Eight lines to a moving dispensing head are gripped between a bed and a cap, at three places on each machine (one lacks the last line), so 300 beds a year. The bed stands on a flat floor, and the lines' axes run 8 mm above it. Measured across the lines from the first of two M4 screws, the second is at 79 mm. Two resin hoses of 13 mm lie at 11 and 26 mm. Smaller lines follow: 6 mm at 38, 4 mm at 45 and 51, 6 mm at 58, 3 mm at 65 and 6 mm at 71. The screws come up through floor and bed into threads in the cap. Beside the clamp the lines flex with every stroke and drag with about 5 N in all; they must not creep or be cut.

Up to eight lines of four sizes must be held at once by two screws, so each needs a groove that fits. The bed is milled from 6061 plate, 92 × 26 × 8 mm; its top lies at the height of the lines' axes.

Each groove has its line's own diameter, but its axis is 0.15 mm above the bed's top. With a cap cut the same way, every line is squeezed by 0.3 mm, whatever its size. Over 26 mm of length that is meant to hold the 5 N drag; the grip is to be tested.

Ribs of 1.5 to 2.5 mm remain between the grooves, and 1.65 mm under the two big hoses, where the floor backs the bed. The screw holes are 4.5 mm clearance holes, 6.5 mm from the ends.

The bed is tumbled after milling, so that no groove ends in a sharp edge where the lines flex.

The model, in CadQuery:

```python
"""Hose clamp bed. It stands on z = 0; the first screw, from which the brief measures along +x, is at x = -111."""

import cadquery as cq

CLEAR = {3: 3.4, 4: 4.5, 5: 5.5, 6: 6.6, 8: 9}
DELIVERY_HOSE = 13
TRAY_LANES = ((-100, DELIVERY_HOSE), (-85, DELIVERY_HOSE), (-73, 6), (-66, 4), (-60, 4), (-53, 6), (-46, 3), (-40, 6))  # x, diameter: A, B, flush, air twice, Z motor, Z sensor, mixer
GRIP_L = 26
GRIP_LIFT = 8
GRIP_SCREWS = [(-111, 0), (-32, 0)]
GRIP_END = 6.5
GRIP_SQUEEZE = 0.3

screw_hole = CLEAR[4]

(left, _), (right, _) = GRIP_SCREWS
half = (
    cq.Workplane("XY", origin=((left + right) / 2, 0, 0))
    .rect(right - left + 2 * GRIP_END, GRIP_L)
    .extrude(GRIP_LIFT)
    .edges("|Z")
    .fillet(2)
    .faces(">Z")
    .workplane(origin=(0, 0, 0))
    .pushPoints(GRIP_SCREWS)
    .hole(screw_hole)
)

for x, d in TRAY_LANES:
    groove = (
        cq.Workplane("XZ", origin=(x, GRIP_L / 2, GRIP_LIFT + GRIP_SQUEEZE / 2))
        .circle(d / 2)
        .extrude(GRIP_L)
    )
    half = half.cut(groove)

result = half
```
